On our wedge robot a stretched rubber band, 0.8 mm thick, pulls rearwards against a small hook on each side of the ramp. A knock could make it ride up and over. I want something on each hook that prevents this and can be pulled off by hand when the band is changed.

The hook is the front edge of an ear of 1 mm card. Measured from that edge, the ear runs 2.5 mm rearwards. Measured from its outer end, it runs 6.8 mm inwards. Both faces are free, and the outer end is open to the side. The band's rear edge lies 0.1 mm ahead of the hook.

Stay within 6 mm of the ear's outer end, so that nothing sticks out past the wedge. The card mustn't be cut or dented by fitting it. Two pieces, for one robot, used indoors.

A hairpin of spring wire slides onto the ear from the side, grips both faces and pulls off again. I use 0.8 mm stainless spring wire. It stands as high above the card as the band is thick, so it forms a fence behind it, and it fits easily on the 2.5 mm ear.

Hard wire cracks if bent too tightly, so every bend has an inside radius of 1.2 mm. A plain U at that radius would leave 2.4 mm between the legs, far too wide for 1 mm card. The eye is therefore 4 mm across outside, and the legs neck down at 20° to two straight jaws 4.5 mm long and 0.7 mm apart. The card spreads them by 0.3 mm. I estimate a grip of 4 to 5 N, still to be tested.

The clip is 11 mm long. With its tips 6.3 mm in from the ear's end, 4.7 mm stands outside. The tips are chamfered by 0.2 mm to lead the card in.

The part in CadQuery (millimetres):

```python
"""Band clip. A hairpin that grips an ear of the ramp, so that the band can't ride over the hook."""

from math import cos, radians, sin
import cadquery as cq

CARD_T = 1
CLIP_D = 0.8
CLIP_LEG = 9
CLIP_GRIP = 0.3
CLIP_R, CLIP_EYE_L, CLIP_NECK, CLIP_CHAMFER = 2 * CLIP_D, 2 * CLIP_D, 20, 0.2  # an eye as wide as spring wire needs, necked down to the jaws
CLIP_HALF = (CARD_T + CLIP_D - CLIP_GRIP) / 2
CLIP_NECK_L = (CLIP_R - CLIP_HALF - 2 * CLIP_R * (1 - cos(radians(CLIP_NECK)))) / sin(radians(CLIP_NECK))
CLIP_JAW_L = CLIP_LEG - CLIP_EYE_L - CLIP_NECK_L * cos(radians(CLIP_NECK)) - 2 * CLIP_R * sin(radians(CLIP_NECK))

bend_x = CLIP_R * sin(radians(CLIP_NECK))
bend_y = CLIP_R * (1 - cos(radians(CLIP_NECK)))

path = (
    cq.Workplane("XY")
    .moveTo(0, -CLIP_HALF)
    .lineTo(CLIP_JAW_L, -CLIP_HALF)
    .tangentArcPoint((bend_x, -bend_y))
    .polarLine(CLIP_NECK_L, -CLIP_NECK)
    .tangentArcPoint((bend_x, -bend_y))
    .line(CLIP_EYE_L, 0)
    .tangentArcPoint((0, 2 * CLIP_R))
    .line(-CLIP_EYE_L, 0)
    .tangentArcPoint((-bend_x, -bend_y))
    .polarLine(CLIP_NECK_L, 180 + CLIP_NECK)
    .tangentArcPoint((-bend_x, -bend_y))
    .line(-CLIP_JAW_L, 0)
)

clip = (
    cq.Workplane("YZ")
    .center(-CLIP_HALF, 0)
    .circle(CLIP_D / 2)
    .sweep(path)
    .faces("<X")
    .edges()
    .chamfer(CLIP_CHAMFER)  # the tips lead the card in
)

result = clip
```
